Cranks and arms swing at the side of a planting machine, next to where people walk. Design the guard for the right side. Datum: x from the machine's middle, y forward, z from the ground.

- Moving parts start at y 1,330, run on to y 2,076 and reach out to x 584. Ahead of y 1,955 a bracket takes up the rail's outer face. Below z 590 its rear edge slopes forward, to y 2,010 at z 448.
- Upper rail: outer face at x 633, z 690 to 740, with M6 threads at y 1,320, 1,540 and 1,915, z 715.
- Front beam: top at z 435, M6 thread at x 608, y 1,780.
- A post's outer face is at x 480, y 1,275 to 1,325; close the gap between it and the guard from behind.
- A hydraulic cylinder crosses that gap at z 644 and needs 25 mm all round its centreline. Its end hangs between two lugs, at x 536 to 577 and y 1,257 to 1,322, which reach down to z 622.
- The steered wheel, fork and linkage sweep the area ahead of y 1,630 below z 300, and ahead of y 1,640 below z 410.
- Removable for service; light enough for one person. 60 a year.

The guard only has to keep people out, and nearly 50 mm separates it from the moving parts. That allows thin sheet: 1.2 mm DC01, laser-cut and folded, which one person can lift off.

The wall lies on the rail's outer face from y 1,278 to 1,950. Behind the wheel it reaches down to z 300. Between y 1,590 and 1,650 its lower edge climbs to z 437, clear of the wheel and fork at full lock.

The wall has two flanges. The rear one turns in by 151 mm and ends about 3 mm short of the post, closing the gap below the cylinder. It stops at z 612, 32 mm below the cylinder's centreline. The lower one, 40 mm deep, rests on the front beam and takes a screw there, so the wall is held at top and bottom. Both flanges also stiffen the sheet. Four M6 screws free the guard.

The guard can't close the whole gap to the post by itself. Above the rear flange it leaves an opening up to the rail, 78 mm high and 153 mm wide, which lets a hand in, and the moving parts start 53 mm further on. The cylinder's lugs keep the flange from going higher. So the post's designer is asked to weld a folded 1.5 mm sheet to the post: a floor at z 612 from the flange forward to y 1,325, then a wall up to z 689, both reaching out to x 631, 2 mm short of the guard. It passes under the lugs and ahead of them. The machine mustn't run without this sheet.

A straight front edge would leave a wedge below z 590, up to 60 mm wide, between the wall and the bracket; links move behind it. The wall fills it: below z 590 its front edge slopes from y 1,950 to a rounded corner at y 2,009, z 437, and keeps 5 mm from the bracket's edge.

The model, in CadQuery:

```python
"""Side guard right. It covers crank, arms, cam and beak bar from the side, and returns to the post behind them."""

import math

import cadquery as cq

CLEAR = {3: 3.4, 4: 4.5, 6: 6.6, 8: 9, 10: 11, 12: 13.5}  # ISO 273 medium
TUBE = 50
BEARER = 40
LOW_X, LOW_Z = 455, 335
HIGH_X, HIGH_Z = 608, 715
HIGH_TOP = HIGH_Z + TUBE / 2
HIGH_OUT = HIGH_X + TUBE / 2
BEARER_TOP = HIGH_TOP + BEARER
HOOD_BOTTOM = 300
GUARD_SKIN = 1.2
SIDE_GUARD_Y = (1278, 1950)
SIDE_GUARD_STEP = 1590
SIDE_GUARD_NOSE = (2009, 590)  # the front edge slopes forward to this y from this z down, 5 from the bracket
PIVOT_Z = 520
HORN = (39, 124)
RAM_Z = PIVOT_Z + HORN[1]
FRONT_Y = 1780
BEAM_Z = 410

SIDE_GUARD_SCREWS = [(y, HIGH_Z) for y in (1320, 1540, 1915)]


def flange(plane, length, t, height):
    """A bend of inner radius t and a plain flange of that outside height.
    The plane starts at the wall's outer face, with x along the flange and y away from the wall's edge."""
    c = math.sqrt(0.5)
    return (
        cq.Workplane(plane)
        .moveTo(0, 0)
        .threePointArc((2 * t * (1 - c), 2 * t * c), (2 * t, 2 * t))
        .lineTo(height, 2 * t)
        .lineTo(height, t)
        .lineTo(2 * t, t)
        .threePointArc((2 * t - t * c, t * c), (t, 0))
        .close()
        .extrude(length)
    )


(rear, front), t = SIDE_GUARD_Y, GUARD_SKIN
step, top = BEAM_Z + TUBE / 2 + 2 * t, BEARER_TOP - 2

guard = (
    cq.Workplane("YZ", origin=(HIGH_OUT, 0, 0))
    .polyline([
        (rear, HOOD_BOTTOM),
        (SIDE_GUARD_STEP, HOOD_BOTTOM),
        (SIDE_GUARD_STEP + 60, step),
        (SIDE_GUARD_NOSE[0], step),
        (front, SIDE_GUARD_NOSE[1]),
        (front, top),
        (rear, top),
    ])
    .close()
    .extrude(t)
)
guard = guard.edges("|X and >Z").fillet(10)
guard = guard.edges("|X and >Y").fillet(5)
guard = (
    guard.edges("|X")
    .edges(cq.selectors.BoxSelector(
        (HIGH_OUT - 1, SIDE_GUARD_STEP - 1, HOOD_BOTTOM - 1),
        (HIGH_OUT + t + 1, SIDE_GUARD_STEP + 61, step + 1),
    ))
    .fillet(20)
)

rear_flange = flange(
    cq.Plane(origin=(HIGH_OUT + t, rear, LOW_Z - 20), xDir=(-1, 0, 0), normal=(0, 0, 1)),
    RAM_Z - 32 - (LOW_Z - 20),
    t,
    HIGH_OUT - LOW_X - TUBE / 2 - 2,  # the gap above it still needs the sheet on the post
).edges("|Y and <X").fillet(10)

foot = flange(
    cq.Plane(origin=(HIGH_OUT + t, front, step), xDir=(-1, 0, 0), normal=(0, -1, 0)),
    front - (FRONT_Y - 30),
    t,
    40,
).edges("|Z and <X").fillet(4)

side_holes = (
    cq.Workplane("YZ", origin=(HIGH_OUT, 0, 0))
    .pushPoints(SIDE_GUARD_SCREWS)
    .circle(CLEAR[6] / 2)
    .extrude(2 * t, both=True)
)
foot_hole = (
    cq.Workplane("XY", origin=(HIGH_X, FRONT_Y, BEAM_Z + TUBE / 2))
    .circle(CLEAR[6] / 2)
    .extrude(2 * t, both=True)
)

result = guard.union(rear_flange).union(foot).cut(side_holes).cut(foot_hole)
```
